We need 4,000 plates a year to close the far end of a vacuum pump's first stage, carry the end of its shaft, and keep the surrounding oil bath out of the vacuum. The inner face meets a 60 mm cylinder and the side of a 13.95 mm wide steel rotor with 0.05 mm of end play; from the shaft axis, two 4 mm m6 dowels at 25 mm to either side and 6 mm below enter 6 mm past that face, and four M4 bolts at 45° on a 52 mm circle clamp the stack from outside. The steel shaft, 9.97 mm in diameter, reaches 5.9 mm past the face with a 0.5 mm chamfer on its end, turns at 1,400 rpm and presses with about 21 N. Oil that the pump's second stage has degassed passes along the shaft into the first stage and wets this bearing.

Oil straight from the bath carries dissolved air, which would boil out in the first stage. The shaft's bearing is therefore a blind hole, and no path leads through the plate from the bath to the shaft.

The hole is 10 mm wide and 6.5 mm deep. That leaves 0.6 mm beyond the shaft's end, so the shaft never rubs on the bottom. Less its chamfer, 5.4 mm of shaft bears: 21 / (10 x 5.4) = 0.4 MPa, which grey iron carries in oil without a bush. The plate is 9 mm thick, so 2.5 mm of solid iron closes the hole.

I cut it from continuous-cast bar, which needs no pattern and gives dense iron, and grind it flat, since the inner face seals the chamber and guides the rotor. The two dowel holes are reamed to 4.02 mm in the set-up that bores the bearing. They slide on by hand and put the bearing on the shaft line. The bolts pass through 4.5 mm holes.

The part in CadQuery (millimetres):

```python
"""End plate. Z is the shaft axis and Y points up; the outer face lies at z = 0, the inner face at z = END_T."""

from math import cos, radians, sin
import cadquery as cq


def polar(r, angle):
    return r * cos(radians(angle)), r * sin(radians(angle))


def pair(x, y):
    return [(-x, y), (x, y)]


def square(circle):
    return [polar(circle / 2, angle) for angle in (45, 135, 225, 315)]


STACK_D = 60
END_T = 9
END_BORE = 6.5
TIE_BOLTS, TIE_HOLE = square(52), 4.5
DOWELS = pair(25, -6)
DOWEL_D = 4
DOWEL_HOLE = DOWEL_D + 0.02  # the stack slides onto its m6 dowels by hand
JOURNAL = 10

result = (
    cq.Workplane("XY")
    .circle(STACK_D / 2)
    .extrude(END_T)
    .faces(">Z")
    .workplane(origin=(0, 0, END_T))
    .hole(JOURNAL, END_BORE)
    .pushPoints(TIE_BOLTS)
    .hole(TIE_HOLE)
    .pushPoints(DOWELS)
    .hole(DOWEL_HOLE)
)
```
